Floor of a vacuum chamber at 1e-5 mbar. Places (x,y) in mm from its axis.

- Chamber: face O-ring on top, 289 to 300 mm diameter.
- Case top: 12 mm below that face, opening 297 mm, six M4 from below at radius 154.5, every 60° from 30°.
- Turbo pump, ISO-K 63, below (-67,-56): M8 claws at radius 55, 65°, 155°, 245°, 335°. Hood above: 73.8 mm spigot.
- Cathodes: (-65.5,45.9), (33.8,72.5). Insulators 57.9 mm, sealed below, four M4 on 73 mm, 63 mm press rings above.
- M24 stems, sealed on top: (0,0), (-112,3), (95.5,58.5); sealed below: (2,-108).
- M16 stems, sealed on top: (-30,104), (85,-64).
- Electrodes, 12.9 mm, sealed below: (26.2,-19.6), (121.8,9.6), 3 mm pins at ±13 mm, 52° and 94°.
- Baffles, M4: (59.7,-9.4), (88.3,-0.6).
- Gas, leads, G1/8: (55,-114), (32,-80), (-3,-32).
- Bracket, earth, M4: (0,123), (0,139), (-88,108).
- Lift base under the case top: 12 mm rods at (-192,±35), M5 screws 13.5 mm either side. The chamber's 71 N hangs 175 mm off.
- 30 yearly.

One plate must be vacuum wall, mounting plate and reference for the lift. I mill it from 6061-T6: the top with all its ports in one set-up, then the underside.

It is 320 mm across and 20 mm thick. A 12 mm rim rests on the case, and a 296 mm spigot drops through its opening. As a plain disc it sees 1.24 x 0.101 x 145² / 20² = 6.6 MPa. The central port doubles that and its seal groove leaves 18.5 mm, so about 15 MPa there. The wide ports raise it further, but the alloy yields near 270.

Fixing holes that needn't go through stay blind, so their screws open no leak.

Two ears, 30 mm wide and 6 mm thick, run out to the lift. The M5 screws clamp the case's sheet between ears and lift base, so the chamber's 71 x 0.175 = 12 N m goes into the plate and not into thin sheet alone.

The part in build123d (millimetres):

```python
"""Base plate. Top face on z = 0; the spigot drops through the case's top, and two ears take the lift's rods."""

import math
from build123d import *

def sin(degrees):
    return math.sin(math.radians(degrees))


def cos(degrees):
    return math.cos(math.radians(degrees))


def polar(radius, angle, centre=(0, 0)):
    return (centre[0] + radius * cos(angle), centre[1] + radius * sin(angle))


def corners(width, height, centre=(0, 0)):
    return [(centre[0] + i * width / 2, centre[1] + j * height / 2) for i, j in ((-1, -1), (1, -1), (1, 1), (-1, 1))]


def around(centres, points):
    return [(x + u, y + v) for x, y in centres for u, v in points]


CLEAR = {2.5: 2.9, 3: 3.4, 4: 4.5, 5: 5.5, 6: 6.6, 8: 9, 10: 11}
G18 = 9.73
GROOVE_DEPTH, GROOVE_WIDTH = 0.75, 1.35  # O-ring grooves, in cords
ARRIS = 0.4  # the chamfer on machined edges that a hand meets
PLATE_D, PLATE_RIM, PLATE_T, SPIGOT_D = 320, 12, 20, 296
PLATE_SCREWS, PLATE_EARTH = [polar(154.5, 30 + 60 * k) for k in range(6)], (-88, 108)
LAND_LINE = (281, 0.8)  # the fine groove that bounds the sealing land, sized as for an O-ring
STEM, STEM_SEAL = 16, (20, 2)  # M16 x 1.5 stems, and their O-ring (bore, cord)
LIFT_X = -192
ROD_Y = 35
ROD_D = 12
EAR_W, EAR_T, EAR_END, EAR_SCREW = 30, 6, -212, 13.5
EAR_ROOT = PLATE_D / 2 + 6  # the ears' chamfer ends at this radius, where its cutter still clears the plate's rim
EAR_SCREWS = corners(2 * EAR_SCREW, 2 * ROD_Y, (LIFT_X, 0))
SOURCE_R, CATHODE_ANGLES = 80, (145, 65)
CATHODES = [polar(SOURCE_R, angle) for angle in CATHODE_ANGLES]
ANODE_SEAT = 63
ANODE_SEAT_H = 5
CATHODE_HOLE = 58
CATHODE_PCD = 73
CATHODE_SCREWS = [polar(CATHODE_PCD / 2, 45 + 90 * k) for k in range(4)]
CATHODE_SEAL = (60, 2)
UNION_BRACKET_SCREWS = [(0, 123), (0, 139)]
BOAT_AT, BOAT_ANGLE, ELECTRODE_SPAN = (74, -5), 17, 100
ELECTRODES = [polar(side * ELECTRODE_SPAN / 2, BOAT_ANGLE, BOAT_AT) for side in (-1, 1)]
ELECTRODE_HOLE = 13
ELECTRODE_SEAL = (15, 2)
ELECTRODE_TURNS = (52, 94)
KEY_PINS = [(-13, 0), (13, 0)]
KEY_PIN_HOLE = 3.1
HOUSING_THREAD = 24
HOUSING_SEAL = (27, 2)
SHUTTER_R = 112
SHUTTER_OFF = 33.5
SHUTTERS = [polar(SHUTTER_R, CATHODE_ANGLES[0] + SHUTTER_OFF), polar(SHUTTER_R, CATHODE_ANGLES[1] - SHUTTER_OFF)]
LEAD_PORT = (-3, -32)
SENSOR_PORTS = [(-30, 104), (85, -64)]
PUMP_AT = (-67, -56)
PUMP_BORE = 66
GUARD_SEAT = 74
GUARD_SEAT_H = 4
ISO_K_D = 95
ISO_K_RECESS = 70
CLAW_ANGLES, CLAW_OFF = (65, 155, 245, 335), 7.5
GAUGE_AT = (2, -108)
GAS_INLET = (55, -114)
VENT_INLET = (32, -80)
STANDING = (Align.CENTER, Align.CENTER, Align.MIN)


def outline(points, plane=Plane.XY):
    """A polygon on a plane; a third number rounds that corner."""
    plain = [p[:2] for p in points]
    clockwise = sum(a[0] * b[1] - a[1] * b[0] for a, b in zip(plain, plain[1:] + plain[:1])) < 0
    with BuildSketch(plane) as sketch:
        Polygon(*(plain[::-1] if clockwise else plain), align=None)
        for u, v, radius in (p for p in points if len(p) == 3 and p[2]):
            fillet(sketch.vertices().sort_by_distance((u, v, 0))[0], radius)
    return sketch.sketch


def turned(*profile, mode=Mode.ADD):
    """Revolves a profile of (diameter, z) about z."""
    revolve(outline([(d / 2, *rest) for d, *rest in profile], Plane.XZ), Axis.Z, mode=mode)


def holes(d, points, z0, z1):
    with Locations(*[(x, y, z0) for x, y in points]):
        Cylinder(d / 2, z1 - z0, align=STANDING, mode=Mode.SUBTRACT)


def face_groove(seal, z, way, points=((0, 0),), plane=Plane.XY):
    """Grooves for an O-ring (bore, cord) in the face at z, sunk up (1) or down (-1)."""
    bore, cord = seal
    with BuildSketch(plane.offset(z)) as rings, Locations(*points):
        Circle(bore / 2 + GROOVE_WIDTH * cord)
        Circle(bore / 2, mode=Mode.SUBTRACT)
    extrude(rings.sketch, way * GROOVE_DEPTH * cord, mode=Mode.SUBTRACT)


CLAW_BOLTS = [polar(ISO_K_D / 2 + CLAW_OFF, angle, PUMP_AT) for angle in CLAW_ANGLES]
BAFFLE_BASE_SCREWS = [polar(side * 15, BOAT_ANGLE, BOAT_AT) for side in (-1, 1)]
KEY_PIN_SEATS = [polar(x, turn, centre) for centre, turn in zip(ELECTRODES, ELECTRODE_TURNS) for x, _ in KEY_PINS]
TOP_SEALS = [(HOUSING_SEAL, [(0, 0), *SHUTTERS]), (STEM_SEAL, SENSOR_PORTS)]
UNDER_SEALS = [(HOUSING_SEAL, [GAUGE_AT]), (CATHODE_SEAL, CATHODES), (ELECTRODE_SEAL, ELECTRODES)]


def plate_plan():
    with BuildSketch(mode=Mode.PRIVATE) as plan:
        Circle(PLATE_D / 2)
        with Locations((EAR_END, -ROD_Y), (EAR_END, ROD_Y)):
            RectangleRounded(90, EAR_W, 7, align=(Align.MIN, Align.CENTER))
        fillet(plan.vertices().filter_by_position(Axis.X, -PLATE_D / 2, 0), 10)
    return plan.sketch


with BuildPart() as plate:
    extrude(Pos(0, 0, -PLATE_RIM) * plate_plan(), EAR_T)
    chamfer(plate.faces().sort_by(Axis.Z)[-1].edges(), ARRIS)
    with BuildSketch(Plane.XY.offset(-PLATE_RIM)):
        add(plate_plan())
        Circle(EAR_ROOT, mode=Mode.INTERSECT)
    extrude(amount=EAR_T)
    turned((0, 0), (PLATE_D - 1, 0), (PLATE_D, -0.5), (PLATE_D, -PLATE_RIM), (SPIGOT_D, -PLATE_RIM), (SPIGOT_D, -PLATE_T), (0, -PLATE_T))
    ports = [(PUMP_BORE, [PUMP_AT]), (CATHODE_HOLE, CATHODES), (HOUSING_THREAD + 0.25, [(0, 0), *SHUTTERS, GAUGE_AT]),
             (STEM + 0.25, SENSOR_PORTS), (ELECTRODE_HOLE, ELECTRODES), (G18, [GAS_INLET, VENT_INLET, LEAD_PORT]),
             (ROD_D + 0.2, [(LIFT_X, -ROD_Y), (LIFT_X, ROD_Y)]), (CLEAR[5], EAR_SCREWS)]
    for d, points in ports:
        holes(d, points, -PLATE_T, 0)
    holes(ANODE_SEAT, CATHODES, -ANODE_SEAT_H, 0)
    holes(GUARD_SEAT, [PUMP_AT], -GUARD_SEAT_H, 0)  # seat of the pump guard
    holes(ISO_K_RECESS, [PUMP_AT], -PLATE_T, 4.5 - PLATE_T)  # ISO-K 63 centring recess
    holes(8, CLAW_BOLTS, -PLATE_T, 14.5 - PLATE_T)
    holes(4, [*around(CATHODES, CATHODE_SCREWS), PLATE_EARTH, *UNION_BRACKET_SCREWS], -PLATE_T, 10 - PLATE_T)
    holes(4, PLATE_SCREWS, -PLATE_RIM, 7.5 - PLATE_RIM)
    holes(4, BAFFLE_BASE_SCREWS, -10, 0)
    holes(KEY_PIN_HOLE, KEY_PIN_SEATS, -PLATE_T, 4 - PLATE_T)
    for seals, z, way in ((TOP_SEALS, 0, -1), (UNDER_SEALS, -PLATE_T, 1)):
        for seal, points in seals:
            face_groove(seal, z, way, points)
    face_groove(LAND_LINE, 0, -1)

result = plate.part
```
